Design the first link of a swinging arm that carries a machine's screen and keyboard. Take the lower joint's axis and the top of its 44 mm friction washer as datum. There the link turns through 154° on a hollow bolt: shoulder 25 mm across, ending 19 mm up, then a head 32 mm across and 5 mm thick, which presses on a disc spring 33.5 mm across and 1 mm high as fitted. A push-in cap for a 34 mm bore covers it. The upper joint's axis is parallel, 165 mm away. Its 44 mm washer lies at 149 mm, and its hollow bolt has an M20 × 1.5 thread 13 mm long. The next link swings over everything at that height. A 3.6 mm cable runs up through both bolts, hidden from the operator, who at mid-swing stands to the left of the link, looking from the lower joint to the upper. The console weighs about 10 kg, and someone may lean on it with 100 N, 750 mm from the upper axis. Forty a year, indoors.

Two joints at different heights, a threaded seat and a cable way call for a solid link. At forty a year a casting mould wouldn't pay, so it is milled from a block of 6061-T6, tumbled and powder coated.

Both bosses are 48 mm across, to back the 44 mm washers fully. The lower one has an 18 mm floor on the bolt's shoulder, which leaves 1 mm for the spring. Above it a 34 mm well takes spring, head and cap. The web stands 18 mm back from the axis above the boss, so a tool can come straight down.

A web 36 mm wide climbs from one boss to the other. The cable lies in a groove 16 mm wide in one flank, with 12 mm of metal left behind it. The groove runs from the well into the upper bore, which goes 46 mm deep, well below the thread. The well's 7 mm wall, which the groove cuts through on one side, is the place to watch in a load test.

The model, in build123d:

```python
"""Lower arm."""

import math
from build123d import *

ARM_ROOT = (-1535, -308)
ARM_ELBOW = (-1700, -308)
ARM_BOSS = 48
ARM_WIDTH = 36
ARM_HIGH = 60
ARM_SEAT_HIGH = 56
ARM_SEATS = (976, 1126, 1150)
ARM_PIVOT = (25, 20)
ARM_THREAD = (20, 1.5, 13)
PIVOT_SPRING = (0.8, 1, 1.2)  # disc spring: thickness, height as fitted, and free
ARM_WELL = 34
ARM_CHANNEL = (16, 6)
ARM_CABLE_Z = 44
CUT = Mode.SUBTRACT
FINE_DRILL = ARM_THREAD[0] - ARM_THREAD[1]


def both(size, about=0):
    return about - size, about + size


def rod(d, span, places=(Location(),), mode=Mode.ADD):
    """Cylinders along the z of each place."""
    with Locations(*[place * Pos(0, 0, sum(span) / 2) for place in places]):
        Cylinder(d / 2, abs(span[1] - span[0]), mode=mode)


def bore(d, span, places=(Location(),)):
    rod(d, span, places, CUT)


def prism(plane, corners, span, mode=Mode.ADD):
    """An outline of (u, v) or (u, v, radius), extruded over span; on Plane.XZ the span is in y."""
    start, end = sorted(-v for v in span) if plane == Plane.XZ else sorted(span)
    with BuildSketch(plane.offset(start)) as sketch:
        Polygon(*[c[:2] for c in corners], align=None)
        for r in sorted({c[2] for c in corners if c[2:] and c[2]}):
            fillet([v for v in sketch.vertices() if any(c[2:] == (r,) and math.dist((v.X, v.Y), c[:2]) < 0.001 for c in corners)], r)
    extrude(sketch.sketch, amount=end - start, dir=plane.z_dir, mode=mode)


def slot(plane, a, b, wide, span):
    """A slot from a to b, cut over a span along the plane's z."""
    with BuildSketch(plane.offset(span[0])) as sketch:
        SlotCenterPoint((Vector(a) + Vector(b)) / 2, b, wide)
    extrude(sketch.sketch, amount=span[1] - span[0], dir=plane.z_dir, mode=CUT)


LOWER_REACH = math.dist(ARM_ROOT, ARM_ELBOW)
LOWER_RISE = ARM_SEATS[1] - ARM_SEATS[0] - 1
LOWER_WEB = [(0, 22), (LOWER_REACH, LOWER_RISE - 54), (LOWER_REACH, LOWER_RISE - 6), (LOWER_REACH - ARM_BOSS / 2, LOWER_RISE - 12),
             (ARM_BOSS / 2 - 6, ARM_HIGH + 22), (ARM_BOSS / 2 - 6, ARM_HIGH), (0, ARM_HIGH)]
LOWER_CHANNEL = [(10, ARM_CABLE_Z - 1), (LOWER_REACH - 5, LOWER_RISE - 32)]


def arm_eye():
    """The boss turns on a hollow shoulder bolt, whose disc spring presses it on the friction washer."""
    bore(ARM_PIVOT[0], (0, ARM_HIGH))
    bore(ARM_WELL, (ARM_PIVOT[1] - 1 - PIVOT_SPRING[1], 2 * ARM_HIGH))


def arm_seat(x, z):
    bore(FINE_DRILL, (-46, 0), [Pos(x, 0, z)])
    bore(ARM_THREAD[0], (-ARM_THREAD[2] - 3, 0), [Pos(x, 0, z)])  # M20 x 1.5


def arm_channel(*path):
    """The monitor's cable lies in it, on the side away from the operator"""
    for a, b in zip(path, path[1:]):
        slot(Plane.XZ, a, b, ARM_CHANNEL[0], (-ARM_CHANNEL[1], ARM_BOSS))


reach, rise = LOWER_REACH, LOWER_RISE
with BuildPart() as part:
    prism(Plane.XZ, LOWER_WEB, both(ARM_WIDTH / 2))
    rod(ARM_BOSS, (0, ARM_HIGH))
    rod(ARM_BOSS, (rise - ARM_SEAT_HIGH, rise), [Pos(reach, 0, 0)])
    arm_eye()
    arm_seat(reach, rise)
    arm_channel(*LOWER_CHANNEL)

result = part.part
```
